This front half of a drone's tilting camera head holds the camera and meets a rear half on the tilt axis. From the middle of that axis, x runs along it, y up and z forward. Fixed cheeks stand at x ±13 mm and a hood 16.5 mm above the axis. Fixed journals 5.2 mm across enter from both sides, and the head turns on them through 90 degrees. The camera module is 8 x 8 x 2.4 mm with a barrel 6.5 mm across and 2.4 long, its lens at (0, 1). A servo, 8.2 mm high, fills x -3.7 to 10.8 up to z 4 and must not shift forward. Screws of 1.4 mm come from behind at (-6.6, ±6.2). Where the halves meet, the rear half's top and bottom walls have their inner faces 8.47 mm from the axis. A bezel of 23 x 13.8 mm, 1 mm thick and with its top edge at y 7.9, is glued on the face, its opening from x -10.2 to 7.4 and y -4.6 to 6.6. Annual quantity: 200,000.

Splitting the head on the tilt axis gives each half only half of the journal bore, so this half draws straight off along the lens with no side cores. It is ABS with 1 mm walls, which takes the glue for the bezel and module.

The head is 25.2 mm wide, 0.4 mm clear of each cheek. The face lies 12.6 mm ahead of the axis, and its edges sweep at most 15.1 mm. The bezel's top edge sweeps 15.8 mm, still inside the hood's 16.5.

The lens sits in a recess 3 mm deep, which shields it from knocks. Behind it a ring locates the barrel, and two ribs square the module by its body. The module's back ends at z 5.2, 1.2 mm ahead of the servo.

Two 3 mm bosses take the screws. A rib ends 0.1 mm before the servo and keeps it from moving forward. Two ribs at the top and two at the bottom reach 1.2 mm into the rear half, 0.1 mm inside its walls. Each is 0.6 mm wide at the tip and joined to this half's own wall up to z 0. A broad lip in place of each two would leave a slot beside the wall, 0.1 mm wide at the mouth and 2.1 mm deep, which is too thin for mould steel. With the slot filled, lip and wall would be 2.4 mm thick together and would sink on the outside.

The thick side of the face is cored out from within, and so are the bars under and above the recess. Left solid, the lower bar would be about 3.7 mm thick against walls of 1 mm. It would sink on its outer slope and slow every shot. It is cored from behind to z 11.5 on both sides of the screw boss, which leaves walls of 1.1 to 1.4 mm along it. The bar above the recess would be about 2.7 mm thick and has a groove from behind, on both sides of its boss, 0.8 mm wide at the mouth and 0.5 mm at z 11. In both bars the ribs run on forward until they meet solid. The rim stays solid ahead of the two bosses, over about 3.4 mm, and at the narrow side of the recess, where it is up to 2.4 mm thick and a groove would be less than 0.4 mm wide. These spots may still sink a little, and they set the cooling time.

CAD program (CadQuery, mm):

```python
"""Camera front."""

import math
import cadquery as cq

FINE_DRAFT = 0.6  # degrees, on ribs, posts and bores
PLAY = 0.1  # between moulded pieces
BOND = 0.05  # glue line
ST14 = dict(pilot=1.1, boss=3.0)
HEAD_X, HEAD_Z, HEAD_FRONT = 12.6, 9.5, 12.6
WINDOW, WINDOW_DEPTH, LENS_Z = (-10.2, 7.4, -4.6, 6.6), 3, 1
HEAD_SCREW = (-6.6, 6.2)
MODULE_W = 8
BARREL_D = 6.5
BARREL_H = 2.4
SERVO_AXIS = 4
JOURNAL_D = 5.2


def tan(degrees):
    return math.tan(math.radians(degrees))


def around(x, y, w, d):
    """The bounds x0, x1, y0, y1 of a rectangle about a point."""
    return (x - w / 2, x + w / 2, y - d / 2, y + d / 2)


def inset(bounds, by):
    """A rectangle's bounds moved inward."""
    x0, x1, y0, y1 = bounds
    return (x0 + by, x1 - by, y0 + by, y1 - by)


def rim(bounds, z, r=0):
    """A rectangular outline at height z, its corners rounded to r."""
    x0, x1, y0, y1 = bounds
    plane = cq.Workplane("XY", origin=(0, 0, z))
    if not r:
        return plane.polyline([(x0, y0), (x1, y0), (x1, y1), (x0, y1)]).close().val()
    return (
        plane.moveTo(x0 + r, y0)
        .lineTo(x1 - r, y0)
        .tangentArcPoint((r, r))
        .lineTo(x1, y1 - r)
        .tangentArcPoint((-r, r))
        .lineTo(x0 + r, y1)
        .tangentArcPoint((-r, -r))
        .lineTo(x0, y0 + r)
        .tangentArcPoint((r, -r))
        .close()
        .val()
    )


def ruled(*rims):
    """A solid through outlines of like corners, straight from each to the next."""
    sides = [
        cq.Face.makeRuledSurface(*edges)
        for low, high in zip(rims, rims[1:])
        for edges in zip(low.Edges(), high.Edges())
    ]
    ends = [cq.Face.makeFromWires(rims[0]), cq.Face.makeFromWires(rims[-1])]
    return cq.Solid.makeSolid(cq.Shell.makeShell(ends + sides))


def drafted(bounds, root, tip, lean=FINE_DRAFT, r=0):
    """An outline at height root, raised or sunk to tip, narrowing by its draft."""
    narrow = abs(tip - root) * tan(lean)
    return cq.Solid.makeLoft(
        [rim(bounds, root, r), rim(inset(bounds, narrow), tip, r and max(r - narrow, 0.2))], True
    )


def peg(x, y, root, tip, d, lean=FINE_DRAFT, at_tip=False):
    """A round boss, post or cored hole of diameter d at its root, or at its tip."""
    height = abs(tip - root)
    narrow = height * tan(lean)
    r = d / 2 + narrow * at_tip
    place = cq.Vector(x, y, root), cq.Vector(0, 0, math.copysign(1, tip - root))
    if lean:
        return cq.Solid.makeCone(r, r - narrow, height, *place)
    return cq.Solid.makeCylinder(r, height, *place)


def pilot(x, y, mouth, bottom, size):
    """The hole for a thread-forming screw, with its lead-in."""
    lead_in = peg(x, y, mouth, mouth + math.copysign(0.3, bottom - mouth), size["pilot"] + 0.4, 40)
    return peg(x, y, mouth, bottom, size["pilot"], 0).fuse(lead_in)


def head_half(wall=0.0):
    """The front half of the camera's case."""

    def ring(z, less, top, bottom):
        return rim(inset((less - HEAD_X, HEAD_X - less, -bottom, top), wall), z, 1.8 - wall)

    return ruled(
        ring(-1 if wall else 0, 0, HEAD_Z, HEAD_Z),
        ring(HEAD_FRONT - 3 - wall / 3, 0.35, HEAD_Z - 0.4, HEAD_Z - 0.4),
        ring(HEAD_FRONT - wall, 0.7, HEAD_Z - 1.1, HEAD_Z - 2.6),
    )


def journal_bore():
    return cq.Solid.makeCylinder(
        JOURNAL_D / 2 + PLAY, 2 * HEAD_X + 2, cq.Vector(-HEAD_X - 1, 0, 0), cq.Vector(1, 0, 0)
    )


def lens_recess():
    return drafted(inset(WINDOW, -0.1), HEAD_FRONT + 1, HEAD_FRONT - WINDOW_DEPTH, 6, 1)


def head_screws():
    return [(HEAD_SCREW[0], side * HEAD_SCREW[1]) for side in (1, -1)]


def beside_window():
    """Cores out the wide side of the face."""
    bounds = (WINDOW[1] + 1.2, HEAD_X - 1.8, WINDOW[2] - 1.3, WINDOW[3])
    return drafted(bounds, HEAD_FRONT - WINDOW_DEPTH - 1.5, HEAD_FRONT - 1.1, 2)


def bar_cores():
    """Core out the bars under and above the window, on both sides of their screw bosses."""
    # y at the mouth, y at the tip, height of the tip
    bars = [((-8.05, -5.3), (-6.4, -5.6), HEAD_FRONT - 1.1), ((7.3, 8.1), (7.35, 7.85), HEAD_FRONT - 1.6)]
    return [
        cq.Solid.makeLoft(
            [rim((x0, x1, *mouth), HEAD_FRONT - WINDOW_DEPTH - 1.1), rim((x0 + 0.1, x1 - 0.1, *tip), z)], True
        )
        for mouth, tip, z in bars
        for x0, x1 in ((-10.6, -8.25), (-4.95, 10.6))
    ]


MODULE_SEAT = HEAD_FRONT - WINDOW_DEPTH - BARREL_H + 0.4

floor = HEAD_FRONT - WINDOW_DEPTH
face = cq.Workplane("XY", origin=(0, 0, floor - 1)).box(
    2 * HEAD_X, 2 * HEAD_Z, WINDOW_DEPTH + 1, centered=(True, True, False)
)
room = cq.Workplane(obj=head_half(1.0)).cut(face).union(beside_window())
for core in bar_cores():
    room = room.union(core)

front = cq.Workplane(obj=head_half()).cut(room).cut(lens_recess()).cut(journal_bore())

# seat of the camera module, and two ribs that square it by its body
front = front.union(peg(0, LENS_Z, floor - 0.5, MODULE_SEAT + BOND, BARREL_D + 2.4, at_tip=True))
for side in (1, -1):
    key = around(0, LENS_Z + side * (MODULE_W / 2 + 0.62), MODULE_W - 2, 1.2)
    front = front.union(drafted(key, floor - 0.5, MODULE_SEAT - 1.8))

# braced screw bosses
for x, y in head_screws():
    front = front.union(peg(x, y, floor - 0.5, 0, ST14["boss"], at_tip=True))
    front = front.union(drafted(around(x, y * 1.3, 1.8, 1.8), floor - 0.5, 0))

# the rib that holds the servo back
front = front.union(drafted(around(6.6, 0, 1.3, 7), floor - 0.5, SERVO_AXIS + PLAY))

# four ribs that enter the rear half
for side, root in ((1, 11.1), (-1, 10.15)):
    for x in (4.9, 9.1):
        front = front.union(drafted(around(x, side * (HEAD_Z - 1.59), 0.85, 1.42), root, -1.2))
for side in (1, -1):
    front = front.cut(drafted(around(7, side * HEAD_Z, 6, 2.34), -2, 0))  # keeps these ribs off the rear half's walls

front = front.cut(peg(0, LENS_Z, MODULE_SEAT - 1, floor + 1, BARREL_D + 0.2, 0))
for x, y in head_screws():
    front = front.cut(cq.Workplane(obj=pilot(x, y, 0, 4.6, ST14)))

result = front
```
